Cold refrigerant vapour has to get from a centrifuge's cooling coil back to its compressor, which shakes on rubber grommets, at pressures up to 25 bar. Take the mouth of the compressor's port as origin, a 10.1 mm socket facing left: the coil's 8 mm tube ends 49 mm to the left, 167 mm further back and 70 mm lower, pointing down, and the base tray lies 128 mm below. Between them is a guard plate from 6 to 11 mm below the port, which fills everything more than 29 mm to the left and less than 71 mm forward, apart from a 150 mm radius on its front right corner; the pipe gets 9 mm of foam lagging against condensate, and 1,200 are needed a year.

The guard plate blocks the direct way, so the pipe goes round its corner and under it. It leaves the port to the left, drops 33 mm out, runs back below the plate and rises to the coil. At the rounded corner its lagging passes the plate by about 3 mm.

The low run lies 106 mm below the port. With lagging the pipe is 28 mm thick, and that leaves 8 mm above the tray. The drop and the 168 mm run can bend and twist a little as the compressor shakes, which a short straight pipe could not.

I chose copper tube, 10 mm with a 0.9 mm wall, because it fits both ends without adapters: its outside enters the 10.1 mm socket, and its 8.2 mm bore slips over the coil's tube. Each joint overlaps by 8 mm for brazing. At 25 bar the wall carries 2.5 x 8.2 / (2 x 0.9) = 11 MPa.

All three bends have 20 mm radius, two diameters, so one bending tool makes them.

The model, in CadQuery:

```python
"""Suction pipe, placed as in the centrifuge: x to the right, y to the back, z up.

The mouth of the compressor's port, the brief's origin, is at SUCTION_PORT.
"""

from math import asin, cos, degrees, radians
import cadquery as cq

X = cq.Vector(1, 0, 0)
Z = cq.Vector(0, 0, 1)
AXIS = cq.Vector(272, 320, 0)
BOWL_R = 241
BOWL_T = 1
COIL_D = 8
COIL_PITCH = 17
COIL_START = 80
COIL_TAIL = 28
PIPE_BEND = 20
COIL_R = BOWL_R + BOWL_T + COIL_D / 2 + 0.1
SUCTION_PORT = cq.Vector(567, 125, 150)
SOCKET = 8
COIL_LEAD = degrees(asin(COIL_PITCH / (4 * COIL_R)))
COIL_OUT = AXIS + cq.Vector(COIL_R * cos(radians(COIL_LEAD)), -COIL_TAIL, COIL_START)
SUCTION_TUBE = (10, 0.9)
SUCTION = [SUCTION_PORT + X * SOCKET, (534, 125, 150), (534, 125, 44), (COIL_OUT.x, COIL_OUT.y, 44), COIL_OUT + Z * SOCKET]


def tube(path, d, wall):
    start = cq.Plane(origin=path.startPoint(), normal=path.tangentAt(0))
    return cq.Workplane(start).circle(d / 2).circle(d / 2 - wall).sweep(path)


def pipe_path(corners, radius=PIPE_BEND):
    """Straight runs joined by arcs; every corner is a right angle."""
    points = [cq.Vector(p) for p in corners]
    edges = []
    start = points[0]
    for before, corner, after in zip(points, points[1:], points[2:]):
        along = (corner - before).normalized()
        bend_start = corner - along * radius
        bend_end = corner + (after - corner).normalized() * radius
        edges.append(cq.Edge.makeLine(start, bend_start))
        edges.append(cq.Edge.makeTangentArc(bend_start, along, bend_end))
        start = bend_end
    edges.append(cq.Edge.makeLine(start, points[-1]))
    return cq.Wire.assembleEdges(edges)


result = tube(pipe_path(SUCTION), *SUCTION_TUBE)
```
